One person pulls a plug-in power unit out of a running server with one hand. Design what the hand holds.

- It stands on the unit's flat face, a 1.0 mm steel sheet, with two clearance holes for M3, one 28 mm above the other.
- M3 × 6 screws come from inside the unit, so the threads must be in this part.
- The flange of a mains inlet lies beside it, with its edge 2.7 mm from the line through the holes.
- It may stand out 30 mm at most.
- Pull or push: 90 N, at right angles to the face.
- It is touched often, in dry indoor air.
- 4,000 a year.

The inlet leaves 2.7 mm beside the hole line, so nothing thicker than 5.4 mm fits. A 5 mm round rod does, and it has no edges to hurt a finger.

With 90 N in the middle of the 28 mm span, and the ends taken as free to turn, the moment is 90 × 28 / 4 = 630 N·mm. Over a section modulus of 12.3 mm³ that is 51 MPa, far below the 235 MPa yield of S235 steel.

The rod is bent into a U that stands out 25 mm. Inside, it leaves 23 mm by 20 mm, room for a finger. The bends have a centreline radius of 7 mm and leave 15.5 mm of straight rod at each end. Each end is drilled and tapped M3, 7 mm deep, for the 5 mm of screw that comes through the face. Black powder coat protects it; the threads are masked.

The model, in CadQuery:

```python
"""Handle. The unit's face is x = 0, and the handle stands out toward -x.
z = 0 is the underside of the unit, 6 mm below the lower hole."""

import cadquery as cq

MODULE_H = 40
HANDLE_D = 5
HANDLE_SPAN = 28
HANDLE_OUT = 25
HANDLE_BEND = 7
HANDLE_TAP = 7
HANDLE_Z = [MODULE_H / 2 + z for z in (-HANDLE_SPAN / 2, HANDLE_SPAN / 2)]

reach = HANDLE_D / 2 - HANDLE_OUT
path = (
    cq.Workplane("XZ")
    .moveTo(0, HANDLE_Z[0])
    .lineTo(reach + HANDLE_BEND, HANDLE_Z[0])
    .tangentArcPoint((-HANDLE_BEND, HANDLE_BEND))
    .lineTo(reach, HANDLE_Z[1] - HANDLE_BEND)
    .tangentArcPoint((HANDLE_BEND, HANDLE_BEND))
    .lineTo(0, HANDLE_Z[1])
)
handle = cq.Workplane("YZ").center(0, HANDLE_Z[0]).circle(HANDLE_D / 2).sweep(path)

holes = (
    cq.Workplane("YZ")
    .pushPoints([(0, z) for z in HANDLE_Z])
    .circle(3 / 2)
    .extrude(-HANDLE_TAP)
)

result = handle.cut(holes)
```
